Between a robot's tilting wrist housing and its last reducer sits a plate that carries the reducer and closes a gear room; 100 a year, grease on its inner side. From the reducer's axis, with x toward a side shaft, it takes the reducer (84 mm spigot, eight M6 on 148, a 164 mm flange that lies flat on the outer face), the side shaft's 32 × 9 bearing at x 114 with 0.3 kN outward, a 12 mm idler pin at x 57, an 8 mm torque pin from outside at x 138, in front of a 52 mm gear on the side shaft, and the housing's M6 threads at x −31, 31 and 94, y ±40, and x 134, y ±33, with 6 mm dowels at (62, −42) and (113, 38). It bears 660 N m of bending and 570 N m of twist, and beyond y ±60 its inner 7 mm must clear the wrist's neck.

Three gear axes have to keep their distances, so all seats go into one plate, laser-cut and then milled from both sides. 6061-T6 keeps the wrist light.

The outline wraps the reducer with an 84 mm radius and narrows to two small corners round the side shaft. Thickness is 16 mm: the side bearing takes 9 mm from inside, and a shoulder behind it bears the thrust.

The reducer's flange covers some of the housing screws, so all eight heads are sunk 6.5 mm. Outside y ±60, 7.5 mm is milled off the inner face for the neck. The reducer's M6 threads there still have 8.5 mm.

The idler pin's hole is reamed to 11.97 mm, because aluminium grows more than a steel pin when warm and would let it go. The torque pin's hole is blind, since the gear runs behind it. One dowel has a round hole and the other a slot, which avoids forcing two exact distances.

The part in OpenSCAD (millimetres):

```openscad
// J6 plate.

$fn = 96;
eps = 0.01;

LEAD_IN = 0.6;
CLEAR_M6 = 6.6;
SPOT_M6 = 11;
POINT = tan(20);  // a 140 degree drill point
BEARING_6002 = [15, 32, 9];

// wrist reducer
SPIGOT = 84;
CASE_PCD = 148;
CASE_N = 8;
CASE_M = 6;

// transfer gears
MODULE = 2;
PINION_TEETH = 24;
IDLER_TEETH = 33;
WHEEL_TEETH = 24;

TILT_OUTER = 148;
TILT_FACE = 114;
IDLER_Y = MODULE * (WHEEL_TEETH + IDLER_TEETH) / 2;
SIDE_SHAFT_Y = IDLER_Y + MODULE * (IDLER_TEETH + PINION_TEETH) / 2;
J6_SEAT = 130;
PLATE_DOWELS = [[62, -42], [113, 38]];
J6_PLATE_SCREWS = [
    for (x = [-31, 31, 94], y = [-40, 40]) [x, y],
    for (y = [-33, 33]) [134, y]
];
J6_PLATE_T = J6_SEAT - TILT_FACE;
J6_PLATE = [[0, 0, 84], [TILT_OUTER - 12, -38, 12], [TILT_OUTER - 12, 38, 12]];
TORQUE_PIN = [138, 0];  // its hole is blind: the transfer pinion runs behind it
TORQUE_PIN_DEPTH = 11;
IDLER_PIN_HOLE = 11.97;  // reamed under size, so that the 12 mm pin stays tight when the plate is warm
DOWEL_LINE = (PLATE_DOWELS[1] - PLATE_DOWELS[0]) / norm(PLATE_DOWELS[1] - PLATE_DOWELS[0]);  // the second dowel sits in a slot along it

// The hole tools cut down from z = 0.

module reamed(d, depth) {
    r = d / 2;
    deep = -depth - 1;
    rotate_extrude()
        polygon([
            [0, eps], [r, eps], [r, deep], [r - 0.1, deep],
            [r - 0.1, deep - 1], [0, deep - 1 - (r - 0.1) * POINT]
        ]);
}

// A seat with a lead-in.
module bored(d, depth) {
    r = d / 2;
    rotate_extrude()
        polygon([
            [0, eps], [r + LEAD_IN, eps], [r + LEAD_IN, 0],
            [r, -LEAD_IN], [r, -depth], [0, -depth]
        ]);
}

// Counterbore or spot face.
module sunk(d, depth) {
    translate([0, 0, -depth])
        cylinder(d = d, h = depth + eps);
}

module through(d) {
    translate([0, 0, -1])
        cylinder(d = d, h = J6_PLATE_T + 2);
}

// A pocket in the underside whose corners keep the cutter's radius.
module milled(x0, x1, y0, y1, cutter, depth) {
    translate([0, 0, -0.5])
        linear_extrude(depth + 0.5)
            offset(r = cutter / 2) offset(delta = -cutter / 2)
                translate([x0, y0])
                    square([x1 - x0, y1 - y0]);
}

module blank() {
    linear_extrude(J6_PLATE_T)
        hull()
            for (c = J6_PLATE)
                translate([c[0], c[1]])
                    circle(c[2], $fn = 360);
}

difference() {
    blank();

    translate([TORQUE_PIN[0], TORQUE_PIN[1], J6_PLATE_T])
        reamed(8, TORQUE_PIN_DEPTH);
    translate([PLATE_DOWELS[0][0], PLATE_DOWELS[0][1], J6_PLATE_T])
        reamed(6, J6_PLATE_T);

    // slot for the second dowel
    translate([0, 0, -0.6])
        linear_extrude(10.5 + 0.6)
            hull()
                for (way = [-1.5, 1.5])
                    translate(PLATE_DOWELS[1] + DOWEL_LINE * way)
                        circle(d = 6);

    // side shaft bearing, from below
    translate([SIDE_SHAFT_Y, 0, 0])
        mirror([0, 0, 1]) {
            bored(BEARING_6002[1], BEARING_6002[2]);
            sunk(26, BEARING_6002[2] + 2);
        }

    // reducer spigot and case bolts
    translate([0, 0, J6_PLATE_T])
        bored(SPIGOT, J6_PLATE_T + 0.5, $fn = 288);
    for (k = [0 : CASE_N - 1])
        rotate([0, 0, (k + 0.5) * 360 / CASE_N])
            translate([CASE_PCD / 2, 0, 0])
                through(CASE_M);

    translate([IDLER_Y, 0, J6_PLATE_T])
        reamed(IDLER_PIN_HOLE, J6_PLATE_T);

    for (p = J6_PLATE_SCREWS)
        translate(p) {
            translate([0, 0, J6_PLATE_T])
                sunk(SPOT_M6, 6.5);
            through(CLEAR_M6);
        }

    // clears the neck at full tilt
    for (span = [[60, 100], [-100, -60]])
        milled(-95, 110, span[0], span[1], 20, 7.5);
}
```
